On a rotor with four removable magazines, this part fills the corner between two magazine feet and holds the stop for a magazine's door. Datum: rotor axis and the rotor disc's upper face.
- One foot ends at x = 122. The other ends on a line from (149, -10) to (125, 22). Both are lifted straight up and must not rub.
- The disc's teeth begin at a radius of 177.5 mm.
- The disc is 12 mm thick, with M4 threads at (150, 35) and (142, 75).
- The stop is a 3 x 20 mm steel dowel pin, upright at (141.8, 26.9). The door's lower edge passes at a height of 30.5 mm; the pin must overlap it by at least 5 mm. The door can press on it with 76 N.
- At most 200 g, since it turns far from the axis.
- Plate spills, daily ethanol.
- 600 a year, with no money for a mould.

Without a mould, a solid block milled from plate is the simplest form. Acetal stands ethanol, cuts cleanly and weighs 102 cm³ x 1.41 g/cm³ = 144 g; aluminium would weigh 276 g.

The outline follows its neighbours. It keeps 1.5 mm from the straight foot and 1.2 mm from the slanted one, so both magazines lift out freely. Outside it is cut to a radius of 176 mm, inside the teeth. Corners have 3 mm radii.

The height of 26.5 mm comes from the door. It leaves 4 mm under the door's edge, and a pin sunk 10 mm stands 10 mm out, so it overlaps the door by 6 mm. The hole is 2.95 mm, a press fit. At its mouth the door's push gives 76 / (3 x 10) x (1 + 6 x 12 / 10) = 21 MPa, which acetal bears.

Two 8 mm counterbores go down to a 3.6 mm floor. Short M4 x 12 screws then reach 8.4 mm into the disc, and their heads are out of the way.

CAD program (build123d, mm):

```python
"""Foot cover."""

from build123d import *

CLEAR = {3: 3.4, 4: 4.5, 5: 5.5, 6: 6.6, 8: 9}
GUIDE = (86.9, 129.2)  # for the SBS plate, between a magazine's ribs and door
STATION = (72, -50)  # the middle of the magazine whose door stops here
SLANT = 3 / 4
COVER_R, COVER_X, COVER_YS, COVER_CUT, COVER_H = 176, 123.5, (8, 116), 18, 26.5
COVER_SCREWS, COVER_GRIP = [(150, 35), (142, 75)], 3.6
DOOR_PIN = (3, 20)
DOOR_T = 1.2
DOOR_SWING = 110
CURL_R = 1.65
PIVOT = (GUIDE[0] / 2 + DOOR_T + CURL_R, 68.5)
UP = Rot(0, 0, 0)


def moved(place, points):
    return [tuple((place * Pos(*p)).position)[:2] for p in points]


def seats(points, z, way=UP):
    """Places on a level face; way is the side that the screws come from."""
    return [Pos(x, y, z) * way for x, y in points]


DOOR_STOP = moved(Pos(*STATION) * Pos(*PIVOT) * Rot(0, 0, DOOR_SWING), [(DOOR_PIN[0] / 2 - CURL_R, -25)])  # the pin touches the door's outer face when the door is open by DOOR_SWING degrees; a door that stands here keeps the machine's guard from shutting


def drill(d, places, depth=None):
    with Locations(*places):
        Hole(d / 2, depth)


def counterbore(m, places, depth, d):
    with Locations(*places):
        CounterBoreHole(CLEAR[m] / 2, d / 2, depth)


near, far = COVER_YS
with BuildPart() as cover:
    with BuildSketch() as plan:
        Polygon((COVER_X + SLANT * COVER_CUT, near), (COVER_R, near), (COVER_R, far), (COVER_X, far), (COVER_X, near + COVER_CUT), align=None)
        Circle(COVER_R, mode=Mode.INTERSECT)
        fillet(plan.vertices(), 3)
    extrude(amount=COVER_H)
    counterbore(4, seats(COVER_SCREWS, COVER_H), COVER_H - COVER_GRIP, 8)
    drill(DOOR_PIN[0] - 0.05, seats(DOOR_STOP, COVER_H), DOOR_PIN[1] / 2)

result = cover.part
```
